A projection lens of about 0.5 kg, which enlarges 9.26 times, needs a mount that lets it be screwed up and down for focus and holds it on the optical axis. The mount sits on a 12 mm plate with a 60 mm bore and four M4 threads at 39 mm radius; under the plate an optical housing with a 60 mm recess, 5 deep, has to be centred on the same axis, and its screws at (±41, ±30), in 8 mm counterbores, must stay reachable. The lens has an M56 x 1 thread from 10 mm below the plate's top up to a shoulder 34 above it, where a 6 mm lock ring also needs room; 300 a year.

Lens and housing should share one cylinder, so a single pilot does both jobs. It is 59.97 across and 16 long: it passes the 12 mm plate and enters the housing by 4. The 0.03 play can put the lens 0.015 off, which the lens turns into about 0.15 mm at the image. That is a steady shift, fixed once the screws are tight.

I turn it from 6061, so thread, pilot and seat can be cut true to one another. M56 x 1 runs right through, 34 long, and leaves a 2 mm wall in the pilot.

The flange is 88 across and 6 thick. It stops short of the housing screws' counterbores, at 47 mm radius. The neck is 68 across, which leaves the M4 heads 1.5 mm, and 18 high, so the lock ring still has 10 mm under the lens's shoulder. For focusing, the lens can go down by 7 of these: there its end, 17 below the plate's top, meets the floor of the housing's recess, whose opening is only 48 wide. Black anodising keeps down stray light.

CAD program (build123d, mm):

```python
"""Lens mount."""

from build123d import *

UP = (0, 0, 1)
DOWN = (0, 0, -1)
CLEAR = {3: 3.4, 4: 4.5, 5: 5.5, 6: 6.6, 8: 9, 10: 11}
ENGINE_PLATE_T = 12
BARREL_THREAD = 56
MOUNT_D, MOUNT_T, MOUNT_NECK, MOUNT_H = 88, 6, 68, 18
MOUNT_PILOT = 60
PILOT_PLAY = 0.03
PILOT_L = ENGINE_PLATE_T + 4
MOUNT_SCREWS = [(39, 0), (0, 39), (-39, 0), (0, -39)]


def facing(points, way):
    return Locations(*[Plane(p, z_dir=way) for p in points])


def rod(points, way, d, length, mode=Mode.ADD):
    with facing(points, way):
        Cylinder(d / 2, length, align=(Align.CENTER, Align.CENTER, Align.MIN), mode=mode)


def drill(points, way, d, depth):
    rod(points, way, d, depth, Mode.SUBTRACT)


def on_z(z, places):
    return [(x, y, z) for x, y in places]


with BuildPart() as mount:
    rod([(0, 0, 0)], UP, MOUNT_D, MOUNT_T)
    rod([(0, 0, 0)], DOWN, MOUNT_PILOT - PILOT_PLAY, PILOT_L)
    rod([(0, 0, 0)], UP, MOUNT_NECK, MOUNT_H)
    chamfer(mount.faces().sort_by(Axis.Z)[0].edges() + mount.faces().sort_by(Axis.Z)[-1].edges(), 0.5)
    drill([(0, 0, -PILOT_L)], UP, BARREL_THREAD, PILOT_L + MOUNT_H)  # M56 x 1
    drill(on_z(0, MOUNT_SCREWS), UP, CLEAR[4], MOUNT_T)

result = mount.part
```
